When a lamp module is pushed up into its projector, this part brings two 5 kV contacts into a fixed socket that may be 0.4 mm out of place to any side. From a point midway between the contacts on the pedestal's top, the contacts stand at ±5 mm; the socket has a 4 mm barrel for each, inside a 9 mm pocket. Each contact is a 2.1 mm pin whose tip ends 7.5 mm up, with spring lances 3.2 mm across, a 3.2 mm collar 1.7 mm below them and crimps up to 3.8 mm thick that end 9.5 mm down. The pedestal offers two shoulder screws at ±12.3 mm, with shoulders 3 mm across and 2.2 mm long, and a gap between its towers 17.6 mm wide, 17.3 mm at 12.5 mm down; fingers must not reach the pins, and a stuck socket can pull with 50 N.

It has to insulate 5 kV beside a hot lamp, so it is moulded in PPS with 40% glass. All holes run along the pull, and a two-plate mould is enough.

The 2 mm flange has 4 mm holes round the 3 mm shoulders, so it floats 0.5 mm each way, more than the 0.4 mm asked. The shoulders leave it 0.2 mm of lift.

Above the flange, 7 mm high shrouds end 1.5 mm beyond the pin tips and keep fingers off. Their 5 mm bores have a flared mouth to catch the barrels. Outside, each has a 0.4 mm chamfer at 45° round its top edge. With a plain edge, 7.65 mm across, they would have 0.67 mm to each side in the 9 mm pockets, but a socket 0.4 mm off one way and a plug lying 0.5 mm the other are 0.9 mm apart, so a shroud could land 0.23 mm onto the pocket's edge and stop the module. The chamfer brings the top down to 6.85 mm across, which has 1.07 mm to each side and so enters with 0.17 mm to spare. Below, 12.5 mm tubes cover the bare crimps, and at 6.4 mm across they still just clear the towers, by 0.09 mm as drawn, when the plug floats.

A 1.5 mm web with a 2.4 mm hole lies between the lances and the collar, so each contact clicks in from below and is held both ways. At 50 N the flange bends most midway between the shrouds: 25 × 7.3 / 6.3 = 29 MPa.

The model, in FreeCAD:

```python
"""Plug shell. It floats on two shoulder screws. Each contact is crimped first, and clicks into its tube from below."""

from math import radians, tan

import FreeCAD as App
import Part
from FreeCAD import Vector

WALL = 2
INSIDE_R = 0.5
LEAD_IN = 0.6
DRAFT = 0.6
PLATE_TOP = 11.2
TOWER_X = 12.3
TOWER_W = 7.6
TOWER_TOP = 39.3
PLUG_W = 9.4
FLOAT = 0.5
POLE_PITCH, SHROUD_D, SHROUD_BORE, SHROUD_H = 10, 7.8, 5, 7
SHROUD_CHAMFER = 0.4  # leads the shrouds into the socket's pockets
TUBE_D, TUBE_BORE, TUBE_L, WEB_T, WEB_HOLE, LANCE_ROOM = 6.4, 4.1, 12.5, 1.5, 2.4, 3.8
SHOULDER_D = 3


def slope(run, angle=DRAFT):
    return run * tan(radians(angle))


def turned(profile):
    """Revolve a closed profile of (radius, z) points about the Z axis."""
    points = [Vector(r, 0, z) for r, z in profile]
    face = Part.Face(Part.makePolygon(points + points[:1]))
    return face.revolve(Vector(0, 0, 0), Vector(0, 0, 1), 360)


length = 2 * TOWER_X + TOWER_W - 2 * slope(TOWER_TOP - PLATE_TOP)
plug = Part.makeBox(length, PLUG_W, WALL, Vector(-length / 2, -PLUG_W / 2, 0))
plug = plug.makeFillet(0.7, [e for e in plug.Edges if e.BoundBox.ZLength > WALL / 2])
for x in (-TOWER_X, TOWER_X):
    plug = plug.cut(Part.makeCylinder(SHOULDER_D / 2 + FLOAT, WALL, Vector(x, 0, 0)))

# Shrouds over the pins and tubes over the crimps
top = WALL + SHROUD_H
pole = turned([
    (0, -TUBE_L),
    (TUBE_D / 2 - slope(TUBE_L), -TUBE_L),
    (TUBE_D / 2, 0),
    (TUBE_D / 2, WALL),
    (SHROUD_D / 2, WALL),
    (SHROUD_D / 2 - slope(SHROUD_H - SHROUD_CHAMFER), top - SHROUD_CHAMFER),
    (SHROUD_D / 2 - slope(SHROUD_H) - SHROUD_CHAMFER, top),
    (0, top),
])

# The lead-in runs down at 30 degrees until it meets the drafted bore
bore_top = SHROUD_BORE / 2 + slope(SHROUD_H)
lead_r = SHROUD_BORE / 2 + LEAD_IN
lead_depth = (lead_r - bore_top) / (slope(1, 30) - slope(1))
bore = turned([
    (0, -TUBE_L),
    (TUBE_BORE / 2 + slope(TUBE_L - WEB_T), -TUBE_L),
    (TUBE_BORE / 2, -WEB_T),
    (WEB_HOLE / 2 + slope(WEB_T), -WEB_T),
    (WEB_HOLE / 2, 0),
    (LANCE_ROOM / 2, 0),
    (LANCE_ROOM / 2 + slope(WALL), WALL),
    (SHROUD_BORE / 2, WALL),
    (bore_top - slope(lead_depth), top - lead_depth),
    (lead_r, top),
    (0, top),
])

for x in (-POLE_PITCH / 2, POLE_PITCH / 2):
    plug = plug.fuse(pole.translated(Vector(x, 0, 0)))
plug = plug.removeSplitter()

shroud_roots = [
    e for e in plug.Edges
    if isinstance(e.Curve, Part.Circle)
    and e.Curve.Radius > SHROUD_D / 2 - 0.01
    and e.Curve.Center.z < WALL + 0.1
]
plug = plug.makeFillet(INSIDE_R, shroud_roots)

for x in (-POLE_PITCH / 2, POLE_PITCH / 2):
    plug = plug.cut(bore.translated(Vector(x, 0, 0)))

result = plug
Part.show(result)
```
